Where a tail boom joins the wing of a 76 kg unmanned aircraft, this rib passes half of the boom's 240 N m pitching moment into spar and rear beam. Measure aft from the leading edge and up from the flat underside. The spar is a 20 x 50 mm box centred at 190 mm, with its foot at 5 mm. The beam is 30 x 30 mm, centred at 350 mm, with its foot at 5.5 mm, and both pass through. The room between the skins is 45 mm high at 55 mm, 59 at the spar, 43 at the beam and 11 at 500 mm, where the rib must end. A strip lines the nose to 14 mm. Cable bundles cross at mid-height at 115 and 270 mm. The boom's socket is bonded to one face, and stringers end on the other. Yearly need: 40.

Half of 240 N m over the 160 mm between spar and beam is 750 N at each. The rib is a flat shape with accurate slots, so I cut it by laser from 6 mm plywood, which bonds well to skins and metal.

Both slots are closed all round, with 0.1 mm a side for glue, and the rib is threaded on from the spar's end. The load is upright, so I count only the two upright sides of each slot. At the spar they are 50 mm high and 6 mm wide, 600 mm² together, which gives 1.25 MPa. The beam's 360 mm² gives 2.1 MPa. Epoxy and plywood stand several times that in shear.

The stringers end on this rib, so its edge needs no notches and bears on the skins all along. The nose is cut square at 15 mm, 1 mm behind the strip.

Two 20 mm holes pass the cables. Two more, of 30 and 32 mm, save weight ahead of the spar, and each leaves at least 6 mm of wood to the edge.

CAD program (CadQuery, mm):

```python
"""Boom rib. With the end rib, it leads a boom's moment into spar and rear beam; the stringers end on it.
y runs aft from the leading edge and z up from the chord line; the flat underside starts 20.3 mm below that line and rises aft by 2 degrees."""

import math
import cadquery as cq

BOND = 0.15  # glue line
LAP = 12  # of a strip on each side of a bonded seam
PLY = 6
ROOT_CHORD = 540
THICKNESS, CAMBER, BELLY_SLOPE, EDGE = 0.118, 0.032, 0.035, 1.4  # a flat-bottomed section
SKIN = 1.3
SPAR_Y = 190
SPAR_BOX = (20, 50, 2)
FLANGE = 3.42
SPAR_Z = SKIN + FLANGE + 2 * BOND
BEAM_Y = 350
BEAM_Z = 5.5
BEAM_BOX = (30, 30, 3)
RIB_TAIL = 500
DOWEL_Y = 55
PLUG_Y = 115
TAIL_LEAD_Y = 270
FLAT = cq.Plane(
    origin=(0, 0, -EDGE - BELLY_SLOPE * ROOT_CHORD), xDir=(0, 1, BELLY_SLOPE), normal=(1, 0, 0)
)  # the flat underside, from the chord plane


def wing_top(y):
    """Height of the upper surface over the chord."""
    u = y / ROOT_CHORD
    half = 5 * THICKNESS * (0.2969 * u ** 0.5 - 0.126 * u - 0.3516 * u ** 2 + 0.2843 * u ** 3 - 0.1036 * u ** 4)
    return ROOT_CHORD * (half + CAMBER * 4.6 * u * (1 - u) * (1 - 0.3 * u)) + EDGE * u


def wing_belly(y, nose=0.2):
    """A flank that is flat behind its round nose."""
    return -(EDGE + BELLY_SLOPE * (ROOT_CHORD - y)) * math.sqrt(1 - max(1 - y / (nose * ROOT_CHORD), 0) ** 2)


def flank_points(height, end, depth, steps=28):
    """(y, z) along one flank from the nose to end, depth under the surface."""
    points = [(depth, 0)]
    for k in range(1, steps + 1):
        y = end * (k / steps) ** 2.4
        slope = (height(y) - height(y * 0.999)) / (y * 0.001)
        inward = depth * math.copysign(1, height(y)) / math.hypot(1, slope)
        points.append((y + inward * slope, height(y) - inward))
    return points[:-1] + [(end, points[-1][1] + slope * (end - points[-1][0]))]


def foil_wire(x, end, depth):
    """A section in the plane at x, cut square at end: arcs and lines."""
    flanks = [
        [cq.Vector(x, y, z) for y, z in flank_points(height, end, depth)]
        for height in (wing_top, wing_belly)
    ]
    edges = []
    for points in flanks:
        for a, b, c in zip(points[::2], points[1::2], points[2::2]):
            chord = points[-1] - a
            if (b - a).cross(chord).Length / chord.Length < 0.003:
                edges.append(cq.Edge.makeLine(a, points[-1]))
                break
            edges.append(cq.Edge.makeThreePointArc(a, b, c))
    edges.append(cq.Edge.makeLine(flanks[0][-1], flanks[1][-1]))
    return cq.Wire.assembleEdges(edges)


RIB_NOSE = LAP + 3


def flat_slot(y, width, low, high):
    """Cutter for a slot placed from the wing's flat underside."""
    return (
        cq.Workplane(FLAT)
        .center(y, (low + high) / 2)
        .rect(width + 0.2, high - low + 0.2)
        .extrude(PLY, both=True)
    )


def lighten(body, stations, most=32, margin=9):
    for y in stations:
        top, bottom = wing_top(y), wing_belly(y)
        d = round(min(top - bottom - 2 * margin, most))
        body = body.cut(
            cq.Workplane("YZ").center(y, (top + bottom) / 2).circle(d / 2).extrude(PLY, both=True)
        )
    return body


rib = (
    cq.Workplane("YZ", origin=(-PLY / 2, 0, 0))
    .add(foil_wire(-PLY / 2, RIB_TAIL, SKIN + BOND))
    .toPending()
    .extrude(PLY)
)
rib = rib.cut(flat_slot(SPAR_Y, SPAR_BOX[0], SPAR_Z, SPAR_Z + SPAR_BOX[1]))

# Room for the nose strip
rib = rib.cut(cq.Workplane("YZ").rect(2 * RIB_NOSE, 100).extrude(PLY, both=True))

rib = rib.cut(flat_slot(BEAM_Y, BEAM_BOX[0], BEAM_Z, BEAM_Z + BEAM_BOX[1]))
rib = lighten(rib, (DOWEL_Y, PLUG_Y + 36))
rib = lighten(rib, (PLUG_Y, TAIL_LEAD_Y), most=20)

result = rib
```
